Design the right half of the hard skull inside a plush puppy's head; a mirrored left half meets it in the middle plane. Measure from the middle of the neck's flat top, x forward and z up. The neck is 40 mm long there and 44 mm wide, with 8.7 mm holes through each side at x -10, z -10 and x 9, z -15. Downward its front slopes back 4 mm in 44 mm, and its rear 5 mm in 31 mm. The skull holds a microphone in an 11 mm boot at x 55, z 44, and an 8 x 8 mm pat switch with its base at x 12, z 77.7. The switch's 4 mm plunger ends at z 84.7, closes after 0.6 mm and bottoms after 1.5 mm.

The head's skin leaves 64 mm to the right and 87 mm upward. An eye post ends 3.8 mm behind the skin's seat at x 53, z 38, 26 mm to the right, where the eye looks 40° outward. A child may push forward with 70 N at x -25, z 66. We need 60,000 a year, for indoor use.

The push acts 78.5 mm above the middle of the neck's holes: 70 × 78.5 = 5.5 N m. Over holes 19.6 mm apart that is 280 N, or 140 N for each side of the neck. Two pillars pass through the holes. Their shoulders bear on the neck's side, and ribs join them into a box. The 1.8 mm floor fits round the neck and helps.

At this volume the half is moulded in ABS with a 1.2 mm wall, and everything draws sideways with draft. Three more pillars hold the rim together. All five are 7.8 mm across at the parting, cored from outside against sink marks, with 2.05 mm pilots for 2.6 mm screws.

The crown lies at z 83.5, so the plunger stands 1.2 mm out: enough to close the switch, and less than its full travel, so the skull takes a knock. Ribs cradle switch and microphone, and the wall is dished behind the eye to clear its post.

CAD program (build123d, mm):

```python
"""Skull right. Here the middle of the neck's flat top lies at (57, 0, 156), with X forward, Z up and the right side at -Y."""

import math
from bisect import bisect
from functools import cache
from itertools import accumulate
from build123d import *

NECK_TILT = 18
NECK = Plane((51.5, 0, 121)).rotated((0, NECK_TILT, 0))
DOME_TIP = 2.5
HEAD_ROWS = ((17, 124, 82, 103, 33, 2, 2), (20, 133, 86, 112, 34, 2, 2), (21, 141, 91, 121, 38, 2, 2.1), (18, 151, 108, 133, 51, 2.1, 2.3, 0.55),
             (15, 168, 118, 158, 61, 2.2, 2.4, 0.6), (14, 190, 120, 187, 66, 2.2, 2.3, 0.62), (18, 213, 117, 212, 62, 2.2, 2.2, 0.6),
             (31, 232, 106, 231, 48, 2.1, 2.2, 0.56), (50, 242, 88, 242, 25, 2, 2), (69, 245, 69, 245, 0, 2, 2))
EYE = Plane((110, -26, 194), z_dir=(1, -0.85, 0.1))  # the right eye's seat
DRAFT, SLIGHT_DRAFT, PIN_DRAFT, PLAY = 1, 0.7, 0.55, 0.1
WALL = 1.5
SKULL_WALL = 1.2
SKULL_FLOOR = 1.8
RIB = 1.1
TORSO_SIDE = ((-75.5, 57, 10), (84.5, 57, 10), (84.5, 97, 10), (73, 112, 10), (77, 156, 7), (37, 156, 7), (32, 125, 5), (-57, 125, 14), (-75.5, 104, 14))  # x, z, radius
TORSO_HALF = 22
TORSO_EDGE = 5
POST_D, POST_BORE, SPIGOT_D, SPIGOT_IN, POST_SEAT, POST_GRIP = 7.8, 5.4, 5.2, 1, 3, 7.6
PILOT = 2.05
CLEAR = 2.9
NECK_POSTS = ((47, 146, 0), (66, 141, 0))
NECK_SHOULDER = 11
NECK_BOX = 9.4
SKULL_POSTS, SKULL_UNDER, SKULL_RIM, SKULL_TOP = (*NECK_POSTS, (94, 217, 0), (32, 205, 0), (97, 142, 0)), 4.5, 12, 239.5
MIC_AT, MIC = (112, 0, 200), (11, 5.5)
PAT_AT = (69, 0, 233.7)
PAT = (8, 8, 4)
PAT_CAP = (4, 7)
UP = (Align.CENTER, Align.CENTER, Align.MIN)


def section(row, count):
    """Points at even steps along the right half (y < 0) of one row, from its point a to its point b."""
    xa, za, xb, zb, half, full_a, full_b, widest = row
    long, fine, out = math.hypot(xb - xa, zb - za), [], []
    for k in range(361):
        c, s = math.cos(math.radians(k / 2)), round(math.sin(math.radians(k / 2)), 9)
        power = 2 / (full_a if c > 0 else full_b)
        fine.append((widest - math.copysign(abs(c) ** power, c) * (widest if c > 0 else 1 - widest), half * s ** power))
    run = [0, *accumulate(math.hypot((b[0] - a[0]) * long, b[1] - a[1]) for a, b in zip(fine, fine[1:]))]
    for k in range(count + 1):
        i = min(bisect(run, s := run[-1] * k / count), 360)
        f, wide = (a + (b - a) * (s - run[i - 1]) / (run[i] - run[i - 1]) for a, b in zip(fine[i - 1], fine[i]))
        out.append(Vector(xa + (xb - xa) * f, -round(wide, 9), za + (zb - za) * f))
    return out


def stations(rows, count):
    """Rows at even steps, on smooth curves through the given ones. A row without width closes that end as a dome."""
    rows = [(*row, 0.5)[:8] for row in rows]
    past = lambda end, r: (r[2], r[3], r[0], r[1], -r[4], *r[5:]) if end[4] == 0 else [2 * a - b for a, b in zip(end, r)]
    rows = [past(rows[0], rows[1]), *rows, past(rows[-1], rows[-2])]
    steps = [math.dist(a[:5], b[:5]) for a, b in zip(rows, rows[1:])]
    rates = [[(v - u) / h for u, v in zip(a, b)] for a, b, h in zip(rows, rows[1:], steps)]
    slopes = [[(p * k + q * h) / (h + k) if p * q > 0 else 0 for p, q in zip(a, b)] for a, b, h, k in zip(rates, rates[1:], steps, steps[1:])]
    rows, run, out = rows[1:-1], [0, *accumulate(steps[1:-1])], []
    first, last = DOME_TIP * (rows[0][4] == 0), run[-1] - DOME_TIP * (rows[-1][4] == 0)
    for i in range(count):
        k = min(bisect(run, s := first + (last - first) * i / (count - 1)), len(run) - 1)
        h = run[k] - run[k - 1]
        t = (s - run[k - 1]) / h
        out.append([(1 + 2 * t) * (1 - t) ** 2 * a + t * (1 - t) ** 2 * h * p + t * t * (3 - 2 * t) * b + t * t * (t - 1) * h * q
                    for a, b, p, q in zip(rows[k - 1], rows[k], slopes[k - 1], slopes[k])])
    return out


def lifted(grid, lift):
    """The grid with each point moved outward by lift(x, y, z)."""
    twin, normals = lambda p: Vector(p.X, -p.Y, p.Z), []
    for below, ring, above in zip(grid[:1] + grid, grid, grid[1:] + grid[-1:]):
        round_it = [twin(ring[1]), *ring, twin(ring[-2])]
        normals.append([(b - a).cross(d - c).normalized() for a, b, c, d in zip(below, above, round_it, round_it[2:])])
    outward = -math.copysign(1, normals[len(grid) // 2][len(grid[0]) // 2].Y)
    return [[p + n * (outward * lift(p.X, p.Y, p.Z)) for p, n in zip(ring, ways)] for ring, ways in zip(grid, normals)]


def fold(a, b, wide, high):
    """A ridge (or a crease, if high is negative) from a to b."""
    run = [v - u for u, v in zip(a, b)]

    def lift(*p):
        f = min(max(sum((v - u) * r for u, v, r in zip(a, p, run)) / max(math.hypot(*run) ** 2, 1), 0), 1)
        return high * math.exp(-(math.dist(p, [u + r * f for u, r in zip(a, run)]) / wide) ** 2)
    return lambda x, y, z: lift(x, y, z) + lift(x, -y, z)


def socket(seat, flat, wide):
    """Draws the surface in to the plane seat within the radius flat, and lets it go by the radius wide."""
    def lift(x, y, z):
        off = Vector(x, y, z) - seat.origin
        high = off.dot(seat.z_dir)
        f = min(max((wide - (off - seat.z_dir * high).length) / (wide - flat), 0), 1)
        return -max(high, 0) * f * f * (3 - 2 * f)
    return lift


@cache
def surface(rows, mesh, details):
    """The points of a sculpted body's right half. mesh: rings, and steps along each; details: folds and sockets."""
    return lifted([section(row, mesh[1]) for row in stations(rows, mesh[0])], lambda *p: sum(detail(*p) for detail in details))


@cache
def sculpt(form, depth=0.0, half=False, draft=0.0):
    """The solid that lies depth under a form's surface, or only its right half, which with draft leaves a mould along -Y."""
    grid = lifted(surface(*form), lambda x, y, z: y * math.tan(math.radians(draft)) - depth)
    for end, near in ((grid[0], grid[1]), (grid[-1], grid[-2])):  # each end ring is flat, and shaped like its neighbour
        chord, middle = near[-1] - near[0], (end[0] + end[-1]) / 2
        wide = min(p.Y for p in end) / min(p.Y for p in near)
        span = end[-1] - end[0] if wide > 0.6 else chord * wide
        end[:] = [middle + span * ((p - near[0]).dot(chord) / chord.dot(chord) - 0.5) + Vector(0, p.Y * wide, 0) for p in near]
    rings = [Edge.make_spline(ring, None if draft else [(0, ring[1].Y, 0), (0, -ring[-2].Y, 0)], parameters=list(range(len(ring))), scale=False) for ring in grid]
    side = Shell.make_loft([Wire([ring]) for ring in rings]).face()
    rails, ends = side.edges().sort_by(lambda e: abs((e @ 0.5).Y))[:2], side.edges().sort_by(lambda e: abs((e @ 0.5).Y))[2:]
    closers = [Edge.make_line(e @ 0, e @ 1) if half else e.mirror(Plane.XZ) for e in ends]
    other = Face(Wire([*rails, *closers])) if half else side.mirror(Plane.XZ)
    return Solid(Shell([side, other, *(Face(Wire(pair)) for pair in zip(ends, closers))])).fix()


def ring(outer, inner, low, high):
    with BuildPart() as tube:
        with BuildSketch(Plane.XY.offset(low)):
            Circle(outer / 2)
            if inner:
                Circle(inner / 2, mode=Mode.SUBTRACT)
        extrude(amount=high - low)
    return tube.part


def boss(d, root, tip, draft=DRAFT):
    """A round boss, d across at its tip, that widens toward its root."""
    with BuildPart() as cone:
        with Locations(Plane((0, 0, tip), z_dir=(0, 0, root - tip))):
            Cone(d / 2, d / 2 + abs(root - tip) * math.tan(math.radians(draft)), abs(root - tip), align=UP)
    return cone.part


def hull(a, ra, b, rb):
    """The outline of a band round two circles."""
    way, lean = (b - a).normalized(), math.degrees(math.acos((ra - rb) / (b - a).length))
    up, down = way.rotate(Axis.Z, lean), way.rotate(Axis.Z, -lean)
    with BuildSketch() as band:
        with BuildLine():
            ThreePointArc(a + up * ra, a - way * ra, a + down * ra)
            Line(a + down * ra, b + down * rb)
            ThreePointArc(b + down * rb, b + way * rb, b + up * rb)
            Line(b + up * rb, a + up * ra)
        make_face()
    return band.sketch


def side_plane(x, z, out=0):
    return Plane.XZ.offset(out).shift_origin((x, -out, z))


def drafted(place, inward):
    return Plane(place, z_dir=Vector(inward) + (0, math.tan(math.radians(DRAFT)), 0))


def outline(corners, inset=0):
    """A side view with round corners."""
    with BuildSketch() as view:
        Polygon(*(corner[:2] for corner in corners), align=None)
        for x, z, radius in corners:
            fillet(view.vertices().sort_by_distance((x, z, 0))[0], radius)
        if inset:
            offset(amount=-inset)
    return Plane.XZ * view.sketch


def wedge(x, z, wide, high, root, tip):
    """A block about x, z, of those sizes at its tip, with draft toward its root; root and tip count outward from the parting."""
    grow = 2 * abs(root - tip) * math.tan(math.radians(SLIGHT_DRAFT))
    with BuildPart() as block:
        with BuildSketch(side_plane(x, z, root) if tip > root else -side_plane(x, z, root)):
            Rectangle(wide + grow, high + grow)
        extrude(amount=abs(root - tip), taper=SLIGHT_DRAFT)
    return block.part


def half_hole(d, place, way, long):
    """Half a round hole in the parting."""
    with BuildPart() as hole:
        with Locations(Plane(place, z_dir=way)):
            Cylinder(d / 2, long)
        split(bisect_by=Plane.XZ)
    return hole.part


def post_bores(posts, screwed, reach):
    """Each pillar is cored from outside: down to the screw's seat in the left half, to the end of its thread in the right."""
    with BuildPart() as bores:
        for x, z, gap in posts:
            with Locations(side_plane(x, z)):
                add(boss(POST_BORE, reach, gap + POST_SEAT if screwed else POST_GRIP - gap, SLIGHT_DRAFT))
    return bores.part


def shell(body, posts, screwed, reach, inside, wall=WALL):
    """A half shell with its pillars, and with the ribs and bosses that stand inside it. body(depth) is the solid so far under its skin."""
    with BuildPart() as half:
        with BuildPart(mode=Mode.PRIVATE) as fittings:
            for x, z, gap in posts:
                with Locations(side_plane(x, z)):
                    add(boss(POST_D, reach, gap, SLIGHT_DRAFT))
            add(inside)
        with BuildPart(mode=Mode.PRIVATE) as room:
            add(body(wall))
            add(fittings.part, mode=Mode.SUBTRACT)
        add(body(0))
        add(room.part, mode=Mode.SUBTRACT)
        add(post_bores(posts, screwed, reach), mode=Mode.SUBTRACT)
        for x, z, gap in posts:
            with Locations(side_plane(x, z)):
                if screwed:
                    add(ring(SPIGOT_D + 2 * PLAY, 0, gap, gap + SPIGOT_IN + PLAY), mode=Mode.SUBTRACT)
                    add(ring(CLEAR, 0, gap, gap + POST_SEAT), mode=Mode.SUBTRACT)
                else:
                    add(boss(SPIGOT_D - 0.1, gap, -gap - SPIGOT_IN, SLIGHT_DRAFT))
                    add(boss(PILOT, -gap - SPIGOT_IN, POST_GRIP - gap, PIN_DRAFT), mode=Mode.SUBTRACT)
    return half.part


def keel(depth):
    with BuildPart() as body:
        extrude(outline(TORSO_SIDE, depth), TORSO_HALF - depth, taper=DRAFT)
        fillet(body.faces().sort_by(Axis.Y)[0].edges(), TORSO_EDGE - depth)
    return body.part


SKULL = (HEAD_ROWS, (28, 32), (socket(EYE, 13, 58), fold(tuple(EYE.origin), tuple(EYE.origin), 14, -3)))


@cache
def skull_body(depth):
    with BuildPart() as body:
        add(sculpt(SKULL, SKULL_UNDER + depth, True, DRAFT))
        split(bisect_by=drafted(NECK.from_local_coords((0, 0, SKULL_RIM + depth * SKULL_FLOOR / SKULL_WALL)), NECK.z_dir))
        split(bisect_by=drafted((0, 0, SKULL_TOP - depth), (0, 0, -1)))
    return body.part


def skull_notches():
    """The opening in the floor, which fits round the neck, the microphone's sound hole, and the hole for the pat switch's plunger."""
    with BuildPart() as notches:
        add(keel(-1.5 * PLAY))
        split(bisect_by=-NECK.offset(SKULL_RIM + 3 * SKULL_WALL))
        add(half_hole(3, Vector(MIC_AT) + (3, 0, 0), (1, 0, 0), 6))
        add(half_hole(PAT_CAP[0] + 1, Vector(PAT_AT[0], 0, SKULL_TOP), (0, 0, 1), 4 * WALL))
    return notches.part


def skull_ribs():
    """Cradles for microphone and pat switch, with a gap at the parting for their legs and wires, and shoulders that bear on the neck.
    Two ribs join the shoulders into a box, which takes a push on the head into the skull's wall in torsion (8 MPa for 70 N at the crown), and spares the pillars."""
    reach, gap = 45, 1.5
    with BuildPart() as ribs:
        for (x, z), (wide, high), (out_x, out_z), half in (((MIC_AT[0] - MIC[1], MIC_AT[2]), (30, MIC[0]), (15, 0), MIC[0] / 2),
                                                           ((PAT_AT[0], PAT_AT[2]), (PAT[0], 30), (0, 15), PAT[1] / 2)):
            add(wedge(x + out_x, z + out_z, wide + 2 * RIB + 0.4, high + 2 * RIB + 0.4, reach, gap))
            add(wedge(x + out_x, z + out_z, wide - 0.9, high - 0.9, gap, reach), mode=Mode.SUBTRACT)
            add(wedge(x + out_x, z + out_z, *((wide, RIB) if out_x else (RIB, high)), reach, half + PLAY))
        rear, front = (Vector(post[:2]) for post in NECK_POSTS)
        for radius, taper, mode in ((NECK_BOX / 2, -SLIGHT_DRAFT, Mode.ADD), (NECK_BOX / 2 - RIB, SLIGHT_DRAFT, Mode.SUBTRACT)):
            extrude(Plane.XZ.offset(TORSO_HALF + 3 * PLAY) * hull(rear, radius, front, radius), reach - TORSO_HALF + 10, taper=taper, mode=mode)
        for x, z, _ in NECK_POSTS:
            add(wedge(x, z - 10, RIB, 12, reach, TORSO_HALF + 3 * PLAY))
            with Locations(side_plane(x, z)):
                add(boss(NECK_SHOULDER, reach + 10, TORSO_HALF + PLAY, SLIGHT_DRAFT))
    return ribs.part


screwed = False

with BuildPart() as half:
    add(shell(skull_body, SKULL_POSTS, screwed, 60, skull_ribs(), SKULL_WALL))
    add(skull_notches(), mode=Mode.SUBTRACT)

result = half.part
```
